- Gives two M4 screws a thread behind 1.5 mm door sheet, which is too thin to tap.
- Screw spacing: 25 mm.
- Four places per saw are behind door hinges, where the screws reach 5.5 mm past the sheet.
- One place is inside a door's folded edge, behind a clear shield. There the screws reach 3.9 mm past the sheet.
- In that edge the flat strip is 11 mm wide, with the screws on its middle line.
- Load: door weight and slamming; the screws are tightened from outside.
- Needed: 7,500 a year.

One plate should serve all five places, so the narrow folded edge sets its width. At 9 mm it leaves 1 mm on each side of the 11 mm flat and stays clear of the bend.

With both threads in one piece, the first screw keeps the plate from turning while the second is tightened. Two loose nuts would each need holding. The plate is 36 mm long, which leaves 5.5 mm beyond each thread's centre.

A thickness of 4 mm gives the hinge screws a full 4 mm of thread and uses all of the 3.9 mm that the shield's screws offer.

It is laser-cut from S235 and tapped M4 twice. Tumbling takes off the burrs, the corners have a 2 mm radius, and blackening is enough indoors.

CAD program (build123d, mm):

```python
"""Nut plate."""

from functools import cache
from math import radians, sin, tan
from build123d import *

CUT = Mode.SUBTRACT
HINGE_HOLE_ZS = (-12.5, 12.5)
NUT_PLATE_T = 4


def rect(u0, u1, v0, v1, r=0):
    return [(u0, v0, r), (u1, v0, r), (u1, v1, r), (u0, v1, r)]


def centred(w, h, r=0, centre=(0, 0)):
    return rect(centre[0] - w / 2, centre[0] + w / 2, centre[1] - h / 2, centre[1] + h / 2, r)


def across(axis, a, b):
    """Sketch plane of a feature from a to b along an axis: x takes (y, z), y takes (x, z), z takes (x, y)."""
    if isinstance(axis, Plane):
        return axis.offset(a)
    return {"x": Plane.YZ.offset(a), "y": Plane.XZ.offset(-b), "z": Plane.XY.offset(a)}[axis]


def outline(plane, corners):
    """A closed sketch through corners (u, v) or (u, v, radius)."""
    points, ends = [Vector(c[0], c[1]) for c in corners], []
    with BuildSketch(plane, mode=Mode.PRIVATE) as sketch:
        with BuildLine():
            for k, (corner, p) in enumerate(zip(corners, points)):
                r = corner[2] if len(corner) > 2 else 0
                back, on = (points[k - 1] - p).normalized(), (points[(k + 1) % len(points)] - p).normalized()
                half = radians(back.get_angle(on)) / 2
                ends.append((p + back * (r / tan(half)), p + on * (r / tan(half))))
                if r:
                    ThreePointArc(ends[k][0], p + (back + on).normalized() * (r / sin(half) - r), ends[k][1])
            for k in range(len(ends)):
                if (ends[k - 1][1] - ends[k][0]).length > 1e-6:
                    Line(ends[k - 1][1], ends[k][0])
        make_face()
    return sketch.sketch


def prism(axis, corners, a, b, mode=Mode.ADD):
    plane = across(axis, a, b)
    extrude(outline(plane, corners), b - a, dir=plane.z_dir, mode=mode)


def circles(axis, places, d, a=0, b=0):
    with BuildSketch(across(axis, a, b)) as sketch:
        with Locations(*places):
            Circle(d / 2)
    return sketch.sketch


def rounds(axis, places, d, a, b, mode=Mode.ADD):
    extrude(circles(axis, places, d, a, b), b - a, mode=mode)


def drill(axis, places, d, a, b):
    rounds(axis, places, d, a, b, CUT)


@cache
def make_nut_plate():
    with BuildPart() as p:
        prism("z", centred(9, 36, 2), 0, NUT_PLATE_T)
        drill("z", [(0, z) for z in HINGE_HOLE_ZS], 4, 0, NUT_PLATE_T)
    return p.part


result = make_nut_plate()
```
